A small hand slide positions a welding torch, and you're designing its screw. The slide has two aluminium end plates, 12 mm thick, with inner faces 132 mm apart and reamed 8 mm holes for the screw. A carriage 72 mm long travels the remaining 60 mm. It has room for a bronze nut 18 mm across and 20 mm long, threaded to suit you.

At one end a knob with an 8 mm bore, 20.5 mm deep, is fixed by an M4 set screw 10 mm from its hub's face. A wave washer fills the 0.7 mm between hub and end plate. The welder wants to trim by 0.1 mm, and a slide standing upright must hold 80 N without a lock. Grinding dust is about. Each machine has three slides, so 450 a year.

Trimming by 0.1 mm and holding without a lock both call for a fine, self-locking thread. Plain M12 does it: one turn is 1.75 mm, so 0.1 mm is 21 degrees of knob. Its slope is about 3 degrees, less than the friction angle of steel on bronze, so 80 N can't turn it. A trapezoidal thread would run faster, which nobody needs here, and costs more to cut.

The piece is turned from C45 bar. The threaded part is 131.9 mm long, 0.1 mm shorter than the gap between the end plates, so it turns freely. The wave washer pulls its shoulder against the plate on the knob's side and adds a little drag.

The journals are 7.96 mm for the 8 mm holes. The longer one carries the knob and has a flat 8 mm long under the set screw, so the knob can't slip and its burr doesn't jam the bore.

The model, in CadQuery:

```python
"""Lead screw."""

import cadquery as cq

LEAD_IN = 0.5
SLIDE_L = 132
SLIDE_END_T = 12
SCREW_D, JOURNAL_D, JOURNAL_FLAT, JOURNAL_FLAT_L = 12, 8, 3, 8
KNOB_SCREW_Z = 10
WAVE_GAP = 0.7


def turned(d, z0, z1, c=LEAD_IN):
    """A turned length about z, with a chamfer on both end corners."""
    return (
        cq.Workplane("XY", origin=(0, 0, z0))
        .circle(d / 2)
        .extrude(z1 - z0)
        .edges("%CIRCLE")
        .chamfer(c)
    )


SCREW_HALF = SLIDE_L / 2 - 0.05
KNOB_Z = SLIDE_L / 2 + SLIDE_END_T + WAVE_GAP


def make_lead_screw():
    journal = JOURNAL_D - 0.04
    flat = (
        cq.Workplane("XY")
        .box(JOURNAL_D - JOURNAL_FLAT, JOURNAL_D, JOURNAL_FLAT_L, centered=(False, True, True))
        .translate((JOURNAL_FLAT, 0, KNOB_Z + KNOB_SCREW_Z))
    )
    return (
        turned(journal, 1 - SLIDE_L / 2 - SLIDE_END_T, KNOB_Z + 18)
        .union(turned(SCREW_D, -SCREW_HALF, SCREW_HALF))
        .cut(flat)
    )


result = make_lead_screw()
```
